A battery module's circuit breaker clips onto a short DIN rail and shows its nose through the top panel. Two of these parts, one at each side of the breaker, hang the rail from the panel.

Dimensions are from the breaker's centre line and the panel's inner face.

- Panel: 2 mm steel, with a 5 mm hole 21 mm to each side.
- Rail: 55 mm long, its underside 60 mm below the panel, with slots 5.3 mm wide that cover the points 21 mm to each side.
- Breaker: 27 mm wide.
- To change the breaker, a technician frees it from outside the panel, without a second tool behind it. Breaker, rail and both parts then come out together, past a tray whose edge is 32 mm from the centre line.
- Load: about 20 N on the lever, whose tip reaches 22.5 mm above the panel's inner face.
- Dry rooms, 0 to 40 °C.
- 2,000 a year.

Each bracket is a channel of 1.5 mm DC01, laser cut, folded twice and zinc plated, which needs no die at 2,000 a year. One flange lies against the panel, the other carries the rail. The height of 61.5 mm is the 60 mm to the rail plus the lower flange.

Width is tight. The flanges are 17 mm long and end 0.5 mm short of the breaker. The web's outer face is then 31 mm from the centre line and passes the tray with 1 mm to spare.

Both flanges have a 5.4 mm hole for a pressed-in M4 nut, so the screws through the panel need no second tool behind it. The holes are in line and the shape is symmetrical, so one part fits either side and, until its nuts are pressed in, either way up. Both nuts go on the undersides of their flanges, since the screws come from above.

The lever's push twists the lower flange most: 10 N × 82.5 mm = 825 N·mm. Across the nut's hole 24.6 × 1.5 mm is left, which gives 825 × 3 / (24.6 × 1.5²) = 45 MPa in shear, which mild steel bears.

The part in FreeCAD (millimetres):

```python
"""Breaker bracket. A channel with its web on x = 0: one flange lies against the panel, the other carries the rail.

x = 0 is the web's outer face, 31 mm from the breaker's centre line, and x runs toward that line.
z = 0 is at half height, 30.75 mm below the panel's inner face.
"""

import math
import FreeCAD as App
import Part
from FreeCAD import Vector

CLINCH_HOLE = {3: 4.2, 4: 5.4, 5: 6.4, 8: 10.5}
HEIGHT = 705
SHEET = 2
CEILING = HEIGHT - SHEET
BREAKER_PROUD = 13.5
BREAKER_D = 73.5
BREAKER_RECESS = 5.5
BREAKER_Z = HEIGHT + BREAKER_PROUD - BREAKER_D
DIN_H = 7.5
DIN_Z = BREAKER_Z + BREAKER_RECESS - DIN_H
BRACKET_T, BRACKET_L, BRACKET_FLANGE, BRACKET_SCREW_IN = 1.5, 30, 17, 10  # narrow, so that the breaker passes the tray on its way out
BRACKET_H = CEILING - DIN_Z + BRACKET_T


def channel(wide, leg, thick):
    """A folded U by its outer sizes: its back on the x axis, its legs toward +y."""
    outer = wide / 2
    inner = outer - thick
    radius = 2 * thick  # outside the bend; the inner radius is the sheet's thickness
    bend = outer - radius
    s = math.sqrt(0.5)

    def line(x1, y1, x2, y2):
        return Part.makeLine(Vector(x1, y1, 0), Vector(x2, y2, 0))

    def arc(x1, y1, x2, y2, x3, y3):
        return Part.Arc(Vector(x1, y1, 0), Vector(x2, y2, 0), Vector(x3, y3, 0)).toShape()

    return Part.Face(Part.Wire([
        line(-outer, leg, -outer, radius),
        arc(-outer, radius, -bend - radius * s, radius - radius * s, -bend, 0),
        line(-bend, 0, bend, 0),
        arc(bend, 0, bend + radius * s, radius - radius * s, outer, radius),
        line(outer, radius, outer, leg),
        line(outer, leg, inner, leg),
        line(inner, leg, inner, radius),
        arc(inner, radius, bend + thick * s, radius - thick * s, bend, thick),
        line(bend, thick, -bend, thick),
        arc(-bend, thick, -bend - thick * s, radius - thick * s, -inner, radius),
        line(-inner, radius, -inner, leg),
        line(-inner, leg, -outer, leg),
    ]))


# the section's x runs along Z and its y along X
section = channel(BRACKET_H, BRACKET_FLANGE, BRACKET_T)
section.Placement = App.Placement(Vector(0, -BRACKET_L / 2, 0), App.Rotation(Vector(1, 1, 1), -120))
bracket = section.extrude(Vector(0, BRACKET_L, 0))

# the free corners of both flanges
corners = [e for e in bracket.Edges
           if abs(e.CenterOfMass.x - BRACKET_FLANGE) < 0.01 and abs(e.Length - BRACKET_T) < 0.01]
bracket = bracket.makeFillet(3, corners)

hole = Part.makeCylinder(CLINCH_HOLE[4] / 2, BRACKET_H + 2, Vector(BRACKET_SCREW_IN, 0, -BRACKET_H / 2 - 1))
result = bracket.cut(hole)
Part.show(result)
```
